The only control of a toy robot is a small slide switch inside the back of its head. A child's finger must reach it through the shell. All depths are measured outward from the switch's face.

- The switch's lever is 3.0 mm square, stands 5 mm out and travels 3.5 mm sideways. The switch has its own end stops, which should do the stopping.
- The shell has a slot with round ends, 12.8 × 6.3 mm, centred on the travel. Its tunnel begins 1.7 mm out.
- The outer skin slopes: it lies 12.3 mm out at the slot's upper edge, 10.2 at its middle and 7.3 at its lower edge.
- The piece is fitted to the lever before the switch goes in from inside. It must not come out through the slot.
- It needs grip for a small finger.
- 200,000 a year.

Because the skin slopes, the upper edge of the slot sets the length. The body ends 12.5 mm out, just proud there and 2.3 mm proud at the middle. Three ribs add 0.6 mm for grip.

The body is 8.6 × 5.8 mm. With 3.5 mm of travel in a 12.8 mm slot it keeps 0.35 mm at each end, so the switch's own stops act first. A flange 8.2 mm high sits between switch and tunnel. It overlaps the 6.3 mm slot by almost 1 mm above and below, so a pull can't draw the slider out.

I mould it in ABS. Its square socket measures 2.94 mm and is pressed on the 3.0 mm lever. Beyond the socket a round core, 2.8 mm across at its tip, hollows the body to 1.6 mm below the top, as a solid block would sink. The gate is on the flange, out of sight.

CAD program (CadQuery, mm):

```python
"""Switch slider."""

import math
import cadquery as cq

DRAFT = 0.8
SWITCH_Y = 26.2
SLIDER_W, SLIDER_H, SLIDER_TIP_Y = 8.6, 5.8, 39.3
SLOPE = math.tan(math.radians(DRAFT))


def pillar(d, at, tip, root, grow=SLOPE):
    """A round bar along z at (x, y), d across at the tip; its radius grows by `grow` for each millimetre."""
    length = abs(root - tip)
    way = cq.Vector(0, 0, math.copysign(1, root - tip))
    return cq.Workplane(obj=cq.Solid.makeCone(d / 2, d / 2 + grow * length, length, cq.Vector(*at, tip), way))


def make_switch_slider():
    """A ribbed cap on the switch's lever, along z from the switch's face. Its flange keeps it in the head."""
    length = SLIDER_TIP_Y - SWITCH_Y
    cap = (
        cq.Workplane("XY", origin=(0, 0, 0.2))
        .slot2D(SLIDER_W, SLIDER_H)
        .extrude(length - 0.8, taper=DRAFT)
    )
    flange = (
        cq.Workplane("XY", origin=(0, 0, 0.2))
        .box(5, SLIDER_H + 2.4, 1.2, centered=(True, True, False))
        .edges("|Z")
        .fillet(1)
    )
    ribs = (
        cq.Workplane("XY", origin=(0, 0, length - 0.6))
        .rarray(2.1, 1, 3, 1)
        .rect(1.1, 4.2)
        .extrude(0.6, taper=10)
    )
    socket = cq.Workplane("XY").rect(2.94, 2.94).extrude(5.2)
    return (
        cap.union(flange)
        .union(ribs)
        .cut(socket)
        .cut(pillar(2.8, (0, 0), length - 2.2, 5))
    )


result = make_switch_slider()
```
